- Holds the outer ring of a motor's front bearing in its aluminium seat.
- Datum: the bearing's rear face and the shaft axis.
- The ring is 52 mm outside and stands 0.2 proud of the hub round it. Touch it only outside 46 mm, so the inner ring runs free.
- The hub has four M3 threads 30.5 from the axis, on the diagonals; the cavity round it is 85 mm across.
- A shaft collar of 31 mm turns in the middle.
- The winding's resin begins 6.3 mm behind the bearing, and M3 heads 3 mm high must fit in front of it.
- Thrust 98 N. At 100 °C the seat opens by 0.04 mm, and the ring mustn't move or creep.
- 20,000 a year.

A circlip would leave end play, and the hot seat no longer grips the ring, so the clamp has to press all the time. A flat plate does that here: the ring stands 0.2 mm proud, and the four screws bend the plate down by that much and keep it sprung.

I blank it from DC01 sheet, zinc plated. The bore is 46 mm, which leaves a band of up to 3 mm on the outer ring and 7.5 mm round the turning collar. The outside is 72 mm and leaves 3.8 mm of metal beyond the 3.4 mm screw holes.

The sheet is 2.28 mm thick. With a 3 mm head on top that makes 5.3 mm, so 1 mm remains to the resin; a plate much thicker would run the heads into it. The 98 N thrust is only 25 N a screw.

The model, in build123d:

```python
"""Bearing clamp."""

import math
from build123d import *

CLEARANCE = {2: 2.2, 3: 3.4, 4: 4.5, 5: 5.5}
FRONT_RELIEF_D = 46
CLAMP_D = 72
CLAMP_T = 2.28
CLAMP_SCREW_R = 30.5


def polar(r, degrees):
    return r * math.cos(math.radians(degrees)), r * math.sin(math.radians(degrees))


CLAMP_SCREWS = [polar(CLAMP_SCREW_R, 45 + 90 * k) for k in range(4)]

with BuildPart() as clamp:
    with BuildSketch():
        Circle(CLAMP_D / 2)
        Circle(FRONT_RELIEF_D / 2, mode=Mode.SUBTRACT)
        with Locations(*CLAMP_SCREWS):
            Circle(CLEARANCE[3] / 2, mode=Mode.SUBTRACT)
    extrude(amount=CLAMP_T)

result = clamp.part
```
